- Thumb lever that opens a hand sprayer's valve. Datum: its pivot axis; the thumb is behind it.
- Pivot: two cradles, open above, radius 2.65 mm, with side faces 23.7 mm apart.
- Valve stem: level, 21 mm up. A 3.2 mm neck, 6 mm long, ends at a 5 mm knob whose front face is 1 mm behind the pivot. It must be pulled back at least 1 mm, against up to 22 N.
- An upright 16 mm pump rod passes 17 mm behind the pivot. Its guide, 21 mm across, reaches 16 mm up.
- A fixed stop, 91.5 mm behind and 25.1 mm up, ends the stroke at 5 degrees.
- The grip round its rear is 23.5 mm wide inside and ends 129 mm behind.
- A cover, fitted after it, roofs its front 70 mm: 48.5 mm up inside, but 44 mm up over the arms at 59 to 66 mm back.
- A fixed 3 mm rib on the centre line reaches 41 mm up, from 55 to 73 mm back.
- The thumb can reach it from 70 mm back. Opening takes 10 N at most; it bears 25 N.
- Splashes of cleaner; 200,000 a year; dropped in from above.

The stem's arm is fixed at 21 mm, so effort depends on reach. I run the lever 125 mm back. At mid-pad, about 101 mm, the 22 N becomes 4.6 N; at 70 mm it is 6.6 N, still under the limit. Five degrees pull the stem 21 x tan 5 = 1.8 mm, less some play and flex.

The rod stands in the way, so the front is a fork: two deep arms of 2.2 mm, about 17.5 mm apart inside, which clear the rod and pass over its guide. Behind it they join under a hollow, rounded thumb pad.

At the front a 3.2 mm wall joins the arms and is the finger. A 3.5 mm slot, open below, drops over the stem's neck, and the round feet drop into the cradles. A hard press behind the stop would tip them out, but the cover's roof, about 0.5 mm above the arms, keeps them in, so nothing needs a pin. The lower edge runs 33 mm up where it meets the stop, which takes the surplus of a hard press.

Everything opens up or down, so PP moulds it in a plain two-part tool.

The part in CadQuery (millimetres):

```python
"""Lever."""

import cadquery as cq
from math import radians, tan

LONG_SLOPE = tan(radians(0.8))  # draft of grip and lever
PLAY = 0.3
NOZZLE_Z = 47
PIVOT_Z = 26
FOOT_R = 2.5
LEVER_L, LEVER_H, LEVER_HALF, LEVER_WALL = 125, 53, 10.8, 2.2
LEVER_EDGE_Z, LEVER_ROUND = 33, 2.5
LEVER_TOP = [(-5, 48), (50, 47), (55, 42), (67, 42), (72, LEVER_H + 1)]
THUMB = [(103, 52.5), (118, 54), (129, 35)]
LEVER_UNDER = [(10, 28), (22, LEVER_EDGE_Z), (45, LEVER_EDGE_Z), (52, 30), (68, 30), (78, LEVER_EDGE_Z), (100, LEVER_EDGE_Z), (112, 27), (135, 27)]
FINGER_T, FINGER_Z = 3.2, (7, 35)  # the slotted wall that pulls the valve stem
STEM_NECK = 3.2
FINGER_ARM = NOZZLE_Z - PIVOT_Z


def slab(plane, *corners, width=300):
    """An outline on a plane, extruded evenly to both sides."""
    return cq.Workplane(plane).workplane(offset=-width / 2).polyline(corners).close().extrude(width)


def both_sides(*corners):
    """An outline from its right half."""
    return [*corners, *((-u, v) for u, v in reversed(corners) if u)]


def lever_half(z):
    return LEVER_HALF + (LEVER_H - z) * LONG_SLOPE


def lever_body(inset=0):
    """The lever's skin, overlong below, or the room inside a wall."""
    low = -5
    half, front = lever_half(low) - inset, inset * FINGER_T / LEVER_WALL - FOOT_R + low * LONG_SLOPE
    back = LEVER_L + 0.5 - inset
    plan = (
        cq.Sketch()
        .polygon([(front, -half), (back, -half), (back, half), (front, half), (front, -half)])
        .vertices(">X")
        .fillet(half - 1)
        .reset()
    )
    body = cq.Workplane("XY").workplane(offset=low).placeSketch(plan).extrude(LEVER_H + 10, taper=0.8)

    start = (-10, LEVER_H + 2.5)
    crest = cq.Sketch().polygon([start, *THUMB, (THUMB[-1][0], -20), (-10, -20), start])
    for corner, radius in zip(THUMB, (40, 15)):
        crest = crest.vertices(cq.selectors.NearestToPointSelector(corner)).fillet(radius).reset()
    if inset:
        crest = crest.wires().offset(-inset, mode="i").reset()
    body = body.intersect(cq.Workplane("XZ").workplane(offset=-20).placeSketch(crest).extrude(40))

    if not inset:
        # the rim of the top, along both sides and round the tip, but not at the front
        body = (
            body.edges()
            .filter(lambda e: e.Center().z > 35 and (abs(e.Center().y) > 1 or e.Center().x > LEVER_L - 1))
            .fillet(LEVER_ROUND)
        )
    return body


def under_lever():
    """All that lies below the lever's side walls, which end in round feet."""
    under = slab("XZ", (-40, 0), (-40, -40), (170, -40), (170, LEVER_UNDER[-1][1]), *LEVER_UNDER[::-1], (FOOT_R, 0), width=100)
    return under.cut(cq.Workplane("XZ").workplane(offset=-50).circle(FOOT_R).extrude(100))


def above_lever():
    """All that lies over the two arms that pass the pump rod."""
    return slab("XZ", *LEVER_TOP, (LEVER_TOP[-1][0] + 1, 60), (-5, 60))


lever = lever_body().cut(lever_body(LEVER_WALL)).cut(under_lever()).cut(above_lever())

# the front wall is open above the finger, and slotted for the stem's neck
inside, slot = LEVER_HALF - LEVER_WALL, (STEM_NECK + PLAY) / 2
lever = lever.cut(slab("YZ", *both_sides((inside - 0.5, FINGER_Z[1]), (inside - 0.2, 60)), width=10))
lever = lever.cut(slab("YZ", *both_sides((inside + 0.4, -5), (inside + 0.2, FINGER_Z[0]), (slot + 1.5, FINGER_Z[0]), (slot, FINGER_ARM - 4), (slot - 0.05, FINGER_ARM + 2.5)), width=10))

result = lever
```
